- The top member of the frame inside a chair's armrest.
- Datum: the middle of the armrest's length, at the underside of the sheet that carries its padding. That sheet is flat for 384 mm each way, then curves down with a 60 mm radius.
- The sheet has M5 studs, 12 mm long, pointing down at -320, -20 and +330 mm. Their nuts go on from below.
- Two aluminium uprights, 25 mm square, meet the member from below at -256 and +385 mm.
- Pillars with 13 mm spigots, 24.8 mm long, enter it sideways 10 mm below the datum, at -370, -90 and +265.6 mm. Each is drawn tight by an M8 screw from the far side, across a space 25 mm wide.
- Load: 400 N down at the middle. The chair's backrest frame holds the member at +265.6 mm.
- Damp, behind covers. 240 a year.

The uprights are aluminium and get welded on, so I use 6063-T6 tube: 25 mm wide to fill the space between the screws and the pillars, 20 mm high, 2 mm thick.

The rear upright reaches to +397 mm underneath, but on top the sheet already curves away at 384. Ends sawn at 35° serve both: 768 mm along the top, 796 mm along the bottom. A square end at 384 would leave half the upright's seat in the air.

The spigots go through 13.5 mm cross holes and nearly fill the tube's width, so the M8 screws can't crush it. For the studs, the top wall has 5.5 mm holes. The bottom wall is opened to 13 mm, which lets a nut and its socket up inside.

The weakest section is at such a hole near the middle. Over the 522 mm from the front upright to the backrest's bolt, 400 N gives about 95 MPa there, well under the alloy's yield.

CAD program (build123d, mm):

```python
"""Arm rail. Lies along z, with y up; the origin is in the middle of the tube, 10 mm below the brief's datum."""

import math
from build123d import *

RAKE = 3.5
PANEL_Z = 410  # middle of the panel above the floor
WALL_X, WALL_T = 220, 1.5  # the arm's black inner wall, and the chassis' half width
WALL_L, WALL_TOP, WALL_R = 888, 283, 60
PAD_W = 113
PAD_X = WALL_X + PAD_W / 2
LEATHER_T = 1
TOP_RAIL_H, TOP_RAIL_MITRE = 20, 35
TUBE, TUBE_WALL, HEAVY_WALL, TUBE_R = 25, 1.5, 2, 3
SPIGOT_HOLE = 13.5
BACK_LEAN = 20
BACK_TOP = (335, 852)
CLEAR = {3: 3.4, 4: 4.5, 5: 5.5, 6: 6.6, 8: 9}
ACCESS = {CLEAR[4]: 9, CLEAR[5]: 13, CLEAR[6]: 11}  # a screw's head or a nut passes a tube's near wall and bears on its far one
UP = (Align.CENTER, Align.CENTER, Align.MIN)


def polar(length, degrees, start=(0, 0)):
    return (start[0] + length * math.cos(math.radians(degrees)), start[1] + length * math.sin(math.radians(degrees)))


def swung(point, degrees, origin=(0, 0)):
    """A point of a frame that is turned by degrees and lies at origin."""
    return polar(point[1], degrees + 90, polar(point[0], degrees, origin))


def raked(y, z):
    """A point of the body side, as (y, z) of the chair."""
    return swung((y, z), -RAKE, (0, PANEL_Z))


def on_side(y, z):
    """A point of the chair, as seen from the middle of the panel."""
    return swung((y, z - PANEL_Z), RAKE)


def on_back(down, behind=0):
    """A point so far down the backrest's rear face and so far behind it."""
    return swung((behind, -down), -BACK_LEAN, BACK_TOP)


def crossing(a, a_degrees, b, b_degrees):
    """Where two lines meet."""
    along = swung((b[0] - a[0], b[1] - a[1]), -b_degrees)[1] / math.sin(math.radians(a_degrees - b_degrees))
    return polar(along, a_degrees, a)


TOP_RAIL_Z = WALL_TOP - TOP_RAIL_H / 2
BACK_BOLT = crossing(raked(0, TOP_RAIL_Z), -RAKE, on_back(0, LEATHER_T + TUBE / 2), 90 - BACK_LEAN)
TOP_PILLARS = [raked(-370, TOP_RAIL_Z), raked(-90, TOP_RAIL_Z)]
CARRIER_STUDS = [(WALL_X + WALL_T + TUBE / 2 - PAD_X, y) for y in (-320, -20, 330)]


def tube_section(w, h, wall):
    with BuildSketch() as sketch:
        RectangleRounded(w, h, TUBE_R)
        RectangleRounded(w - 2 * wall, h - 2 * wall, TUBE_R - wall, mode=Mode.SUBTRACT)
    return sketch.sketch


def along_x(*points):
    """Places for a cylinder that lies along x, from (y, z) or (x, y, z)."""
    return Locations(*(Location((0, *p)[-3:], (0, 90, 0)) for p in points))


def along_y(*points):
    """Places for a cylinder that lies along y, from (x, y, z)."""
    return Locations(*(Location(p, (90, 0, 0)) for p in points))


def square_tube(length, holes_x=(), holes_y=(), sunk=(), section=(TUBE, TUBE, TUBE_WALL)):
    """holes: (diameter, z, ...) through both walls; sunk: the same along y, opened on the -y side for the stud's nut."""
    with BuildPart() as tube:
        extrude(tube_section(*section), length / 2, both=True)
        for d, *heights in holes_x:
            with along_x(*((0, z) for z in heights)):
                Cylinder(d / 2, 2 * TUBE, mode=Mode.SUBTRACT)
        for d, *heights in [*holes_y, *sunk]:
            with along_y(*((0, 0, z) for z in heights)):
                Cylinder(d / 2, 2 * TUBE, mode=Mode.SUBTRACT)
        for d, *heights in sunk:
            with along_y(*((0, 0, z) for z in heights)):
                Cylinder(ACCESS[d] / 2, TUBE, align=UP, mode=Mode.SUBTRACT)
    return tube.part


def mitred(tube, z, degrees, keep):
    with BuildPart() as part:
        add(tube)
        split(bisect_by=Plane((0, 0, z), z_dir=(0, -math.sin(math.radians(degrees)), math.cos(math.radians(degrees)))), keep=keep)
    return part.part


TOP_RAIL_L = WALL_L - 2 * WALL_R + TOP_RAIL_H * math.tan(math.radians(TOP_RAIL_MITRE))

rail = square_tube(WALL_L, [(SPIGOT_HOLE, *(on_side(*at)[0] for at in (*TOP_PILLARS, BACK_BOLT)))], sunk=[(CLEAR[5], *(y for _, y in CARRIER_STUDS))], section=(TUBE, TOP_RAIL_H, HEAVY_WALL))

result = mitred(mitred(rail, TOP_RAIL_L / 2, -TOP_RAIL_MITRE, Keep.BOTTOM), -TOP_RAIL_L / 2, TOP_RAIL_MITRE, Keep.TOP)
```
